The last pinion of a servo's gear train turns a 40-tooth steel output gear of module 0.4, 20° pressure angle, profile shift -0.4 and 3.5 mm face, 10.8 mm away, at a ratio of 40:14. Taking the output gear's lower face as z = 0, the pinion runs greased on a fixed, hardened 2 mm pin between a thrust washer at z 0 and a bush at z 6.65, and is driven by a wheel 2.3 mm thick that starts at z 4 and must be fixed to it for good. At stall the teeth carry 122 N and the joint with the wheel 0.40 N·m; it turns at about 410 rpm. Make 20,000 a year, with as little play as the teeth allow.

At stall, 122 N on 3.5 mm of face gives about 1,375 MPa of contact pressure. That calls for hardened steel: 42CrMo4, turned, hobbed and hardened to 52 HRC.

Fourteen teeth would be undercut, so the profile is shifted by +0.4, matching the wheel's -0.4 and keeping the 10.8 mm centres. The tip is 6.72 mm and the root 4.92 mm, which leaves 1.45 mm of steel over the 2.02 mm bore. The teeth are thinned by only 0.02 mm to limit play.

The full teeth are 4 mm long: 3.5 for the output gear and 0.5 to keep the driving wheel clear of it.

Beyond them the same teeth are turned down to 5.9 mm for another 2.4 mm. This stub is pressed into a matching hole in the wheel, so the hob cuts gear and joint in one pass. It stands 0.1 mm out of the wheel as a thrust face. At 6.4 mm overall, 0.25 mm of end play remains.

The part in FreeCAD (millimetres):

```python
"""Pinion 3, drawn upside down: z = 0 is the stub's free end, which is z 6.4 in the brief, and the full teeth end at 6.4, which is the brief's z 0."""

import math

import FreeCAD as App
import Part
from FreeCAD import Vector


class Gear:
    def __init__(self, teeth, module, shift, backlash):
        self.teeth = teeth
        self.module = module
        self.shift = shift
        self.backlash = backlash


PRESSURE_ANGLE, SHIFT = 20, 0.4
FINE_BACKLASH = 0.02
PINION_3 = Gear(14, 0.4, SHIFT, FINE_BACKLASH)
FACE_3 = 2.3
OUTPUT_FACE = 3.5
PROUD = 0.1  # a pinion's end stands out of its wheel as a thrust face
GEAR_GAP = 0.5
EDGE_BREAK = 0.1


class Pinion:
    def __init__(self, gear, face, stub_d, stub_h):
        self.gear = gear
        self.face = face
        self.stub_d = stub_d
        self.stub_h = stub_h


STEM_3 = Pinion(PINION_3, OUTPUT_FACE + GEAR_GAP, 5.9, FACE_3 + PROUD)
RUNNING_D = 2.02


def polar(r, angle):
    return Vector(r * math.cos(math.radians(angle)), r * math.sin(math.radians(angle)), 0)


def tip_d(gear):
    return gear.module * (gear.teeth + 2 + 2 * gear.shift)


def root_d(gear):
    return gear.module * (gear.teeth - 2.5 + 2 * gear.shift)


def base_d(gear):
    return gear.module * gear.teeth * math.cos(math.radians(PRESSURE_ANGLE))


def half_tooth(gear, r, backlash):
    """Half the angle that an involute tooth fills at the radius r."""
    involute = lambda a: math.tan(a) - a
    pressure = math.radians(PRESSURE_ANGLE)
    thickness = gear.module * (math.pi / 2 + 2 * gear.shift * math.tan(pressure)) - backlash
    return math.degrees(thickness / (gear.module * gear.teeth) + involute(pressure) - involute(math.acos(min(base_d(gear) / 2 / r, 1))))


def toothed(gear):
    """Outline of a spur gear, with a tooth on +x."""
    tip, root, pitch = tip_d(gear) / 2, root_d(gear) / 2, 360 / gear.teeth
    flank = [(r, half_tooth(gear, r, gear.backlash)) for r in (root, (root + tip) / 2, tip)]
    edges = []
    for k in range(gear.teeth):
        rising, falling = [[polar(r, k * pitch + side * half) for r, half in flank] for side in (-1, 1)]
        edges += [
            Part.Arc(*rising).toShape(),
            Part.Arc(rising[2], polar(tip, k * pitch), falling[2]).toShape(),
            Part.Arc(*falling[::-1]).toShape(),
            Part.Arc(falling[0], polar(root, (k + 0.5) * pitch), polar(root, (k + 1) * pitch - flank[0][1])).toShape(),
        ]
    return Part.Face(Part.Wire(edges))


stem = STEM_3

pinion = toothed(stem.gear).extrude(Vector(0, 0, stem.stub_h + stem.face))

stub_r, out = stem.stub_d / 2, tip_d(stem.gear)
profile = Part.Face(Part.makePolygon([
    Vector(stub_r - 2 * EDGE_BREAK, 0, 0),
    Vector(out, 0, 0),
    Vector(out, 0, stem.stub_h),
    Vector(stub_r, 0, stem.stub_h),
    Vector(stub_r, 0, 2 * EDGE_BREAK),
    Vector(stub_r - 2 * EDGE_BREAK, 0, 0),
]))
# start the turn in a tooth gap, so that the seam splits no tooth
profile = profile.rotated(Vector(0, 0, 0), Vector(0, 0, 1), 180 / stem.gear.teeth)
pinion = pinion.cut(profile.revolve(Vector(0, 0, 0), Vector(0, 0, 1), 360))

pinion = pinion.cut(Part.makeCylinder(RUNNING_D / 2, stem.stub_h + stem.face))

result = pinion
Part.show(result)
```
